On a survey boat's after deck, a lift-off lid closes the electronics hatch. 150 are needed each year.

Positions are from the hatch's centre, fore-and-aft first.
- Sits on a flat plinth of 204 x 338 mm with rounded edges. The opening is 140 x 236 mm.
- Six M6 threaded inserts in the plinth take hand knobs: ±80, ±137 and ±89, 0.
- An electronics tray hangs on the opening's two short sides. Its flanges are 80 mm wide and reach ±135 mm; with their screw heads they stand 4.8 mm above the plinth.
- The seal is soft sponge, 8 mm wide and 5 mm thick. It must be pressed to 3 mm and must run outside the tray's flanges.
- Top no more than 15 mm above the plinth.
- Salt water and sun; the lid must stay flat between knobs up to 160 mm apart.

Flatness between widely spaced knobs asks for a stiff rim, so I mill the lid from 12 mm aluminium plate. At 150 a year that needs no mould. Powder coating protects it from salt.

The lid is 200 x 316 mm with 28 mm corners. A pocket of 140 x 276 mm, 9 mm deep, leaves a 3 mm skin. It clears the tray's flanges and screw heads, and takes out about 0.9 kg. The rim round it keeps the full 12 mm, except at the seal's groove.

That groove starts 3 mm outside the pocket. It is 10 mm wide, which leaves the 8 mm sponge a millimetre each side to spread, and 3 mm deep, so the metal rim lands on the plinth and limits the squeeze to 40 %. The pocket's 38 mm corners carry the groove inside the corner knobs. The six holes are 6.6 mm, and 2.7 mm of metal remains between the middle ones and the groove.

The model, in build123d:

```python
"""Aft lid."""

import math
from build123d import *

HEIGHT = 290
PLINTH_Z = 278
AFT_LID_X = 879
AFT_KNOBS = [(AFT_LID_X + i * x, y) for x, y in ((80, -137), (89, 0), (80, 137)) for i in (-1, 1)]
AFT_LID_SIZE, AFT_LID_R = (200, 316), 28
AFT_POCKET = (140, 276)
AFT_POCKET_R = 38
GASKET_W = 8
GASKET_ROOM = 3


def tan(angle):
    return math.tan(math.radians(angle))


def rounded(points, inset=0.0):
    """A face through corners (u, v) or (u, v, radius), set in by inset."""
    corners = [Vector(*p[:2]) for p in points]
    turn = math.copysign(1, sum(a.cross(b).Z for a, b in zip(corners, corners[1:] + corners[:1])))
    spans = []
    for k, (corner, point) in enumerate(zip(corners, points)):
        a, b = (corner - corners[k - 1]).normalized(), (corners[(k + 1) % len(corners)] - corner).normalized()
        corner += Vector(-a.Y - b.Y, a.X + b.X) * (turn * inset / (1 + a.dot(b)))
        radius = max(point[2] - inset * turn * math.copysign(1, a.cross(b).Z), 0) if len(point) > 2 else 0
        leg = radius * abs(a.cross(b).Z) / (1 + a.dot(b))
        spans.append((corner - a * leg, a, corner + b * leg))
    edges = []
    for k, (start, way, end) in enumerate(spans):
        edges += [Edge.make_line(spans[k - 1][2], start)] if (start - spans[k - 1][2]).length > 1e-6 else []
        edges += [Edge.make_tangent_arc(start, way, end)] if (end - start).length > 1e-6 else []
    face = Face(Wire(edges))
    return face if face.normal_at().Z > 0 else -face


def box_plan(x, size, radius, inset=0.0):
    return rounded([(x + i * size[0] / 2, j * size[1] / 2, radius) for i, j in ((-1, -1), (1, -1), (1, 1), (-1, 1))], inset)


def section(*points):
    """A half section through corners (r, z) or (r, z, radius), to be revolved about z."""
    return Plane.XZ * rounded(list(points))


FLIP = Rot(180, 0, 0)


def hole(place, d, depth, sink=0):
    """A drilled hole that enters at the place and runs down its z."""
    return {"place": place, "d": d, "depth": depth, "sink": sink, "tap": 0}


def drilled(holes):
    """What the drill, tap and countersink take out for these holes."""
    out = []
    for h in holes:
        r, mouth = h["d"] / 2, max(h["d"], h["tap"], h["sink"]) / 2
        steps = [(r, r - mouth)] if h["sink"] else [(mouth, -h["tap_depth"]), (r, -h["tap_depth"])] if h["tap"] else []
        shape = section((0, 0.6), (mouth, 0.6), *[(mouth, 0)] * bool(h["sink"]), *steps, (r, -h["depth"]), (0, -h["depth"] - r / tan(59)))
        out.append(h["place"] * Solid.revolve(shape, 360, Axis.Z))
    return out


def aft_seal_plan(grow):
    return box_plan(0, AFT_POCKET, AFT_POCKET_R, -grow)


AFT_LID_T, AFT_LID_SKIN = HEIGHT - PLINTH_Z, 3
AFT_LID_HOLES = [hole(Pos(x - AFT_LID_X, y, 0) * FLIP, 6.6, AFT_LID_T) for x, y in AFT_KNOBS]
AFT_GROOVE = (3, 5 + GASKET_W)  # its walls, from the pocket

with BuildPart() as lid:
    extrude(box_plan(0, AFT_LID_SIZE, AFT_LID_R), AFT_LID_T)
    extrude(aft_seal_plan(AFT_GROOVE[1]) - aft_seal_plan(AFT_GROOVE[0]), GASKET_ROOM, mode=Mode.SUBTRACT)
    extrude(aft_seal_plan(0), AFT_LID_T - AFT_LID_SKIN, mode=Mode.SUBTRACT)
    add(drilled(AFT_LID_HOLES), mode=Mode.SUBTRACT)

result = lid.part
```
